A spray nozzle hangs under a drone's motor pod and must swing by hand from straight down to 50° inboard, stay where it is put, and stop at both ends. This part carries it. Take the pivot axis as datum: the pod's flat underside is 13 mm above it, with pilot holes for 3.5 mm tapping screws 16 mm inboard and 12 mm outboard, each 15.5 mm to either side. The nozzle's tang is 10 mm thick, with two stop flats 8.95 mm from the pivot, and turns on an M5 bolt between two friction washers 15 mm across, each squeezed to 1.6 mm. Its 22 mm stem begins 14 mm below the pivot. The nozzle weighs about 0.2 kg, centred 160 mm from the pivot, and a hard landing doubles its load. Pesticide drips over everything. Make 4,000 a year.

The load is small: 0.2 kg × 2 g × 0.16 m is about 0.6 N m. Stiff cheeks matter more, because the bolt squeezes the friction washers between them. Glass-filled nylon, injection moulded, gives that stiffness in one piece with the base.

The base is 38 × 41 mm and 4 mm thick. That puts its underside 9 mm above the pivot, 0.05 mm clear of the tang's flats, so the base itself stops the swing at both ends and no separate stops are needed. Two 4 mm cheeks stand 13.2 mm apart, which is the tang plus both squeezed washers. They widen from a 7.5 mm radius round the bolt to 18 mm at the base, where bending is greatest, and their round ends leave the stem free to swing.

Base, cheeks and screw holes all draw in one direction. The 5.2 mm pivot hole runs across it, so it is drilled afterwards through both cheeks in a jig, which saves a slide and keeps the holes in line.

The model, in CadQuery:

```python
"""Nozzle bracket. x runs outboard and z up; the pivot axis runs along y, through x = 28 and z = -52."""

import math
import cadquery as cq

POD_BOTTOM = -39
NOZZLE_PIVOT = (28, -52)
TANG_T = 10
TANG_R = 9
DAMPER_GAP = 1.6
CHEEK_T = 4
NOZZLE_PIN = 5.2
BRACKET_SCREWS = [(NOZZLE_PIVOT[0] + x, y) for x in (-16, 12) for y in (-15.5, 15.5)]


def tan(a):
    return math.tan(math.radians(a))


def slab(x, y, length, width, z0, z1, draft):
    """A block or rib that has this length and width at z0 and narrows by its draft toward z1."""
    less = 2 * abs(z1 - z0) * tan(draft)
    return (
        cq.Workplane("XY", origin=(x, y, z0))
        .rect(length, width)
        .workplane(offset=z1 - z0)
        .rect(length - less, width - less)
        .loft(ruled=True)
    )


def rounded(length, width, r):
    return cq.Sketch().rect(length, width).vertices().fillet(r)


CHEEK_IN = TANG_T / 2 + DAMPER_GAP


def bracket_moulding():
    (x, z), under = NOZZLE_PIVOT, NOZZLE_PIVOT[1] + TANG_R
    high = POD_BOTTOM - under
    less = high * tan(2)
    part = (
        cq.Workplane("XY", origin=(x - 2, 0, POD_BOTTOM))
        .placeSketch(
            rounded(38, 41, 5),
            rounded(38 - 2 * less, 41 - 2 * less, 5 - less).moved(cq.Location(cq.Vector(0, 0, -high))),
        )
        .loft(ruled=True)
    )
    cheeks = (
        cq.Workplane("XZ", origin=(x, 0, z))
        .moveTo(-7.5, 0)
        .threePointArc((0, -7.5), (7.5, 0))
        .lineTo(9, TANG_R)
        .lineTo(-9, TANG_R)
        .close()
        .extrude(CHEEK_IN + 2 * CHEEK_T, both=True)
    )
    for side in (-1, 1):
        y = side * (CHEEK_IN + CHEEK_T / 2)
        part = part.union(cheeks.intersect(slab(x, y, 24, CHEEK_T + 0.2, under, z - 8, 0.6)))
    screw = cq.Solid.makeCone(
        3.9 / 2, 3.9 / 2 + high * tan(1), high, cq.Vector(0, 0, POD_BOTTOM), cq.Vector(0, 0, -1)
    )
    screws = cq.Workplane("XY").pushPoints(BRACKET_SCREWS).eachpoint(lambda loc: screw.moved(loc))
    return part.cut(screws)


def cross_drilled(moulding, x, z):
    pin = cq.Workplane("XZ", origin=(x, 0, z)).circle(NOZZLE_PIN / 2).extrude(15, both=True)
    return moulding.cut(pin)


result = cross_drilled(bracket_moulding(), *NOZZLE_PIVOT)
```
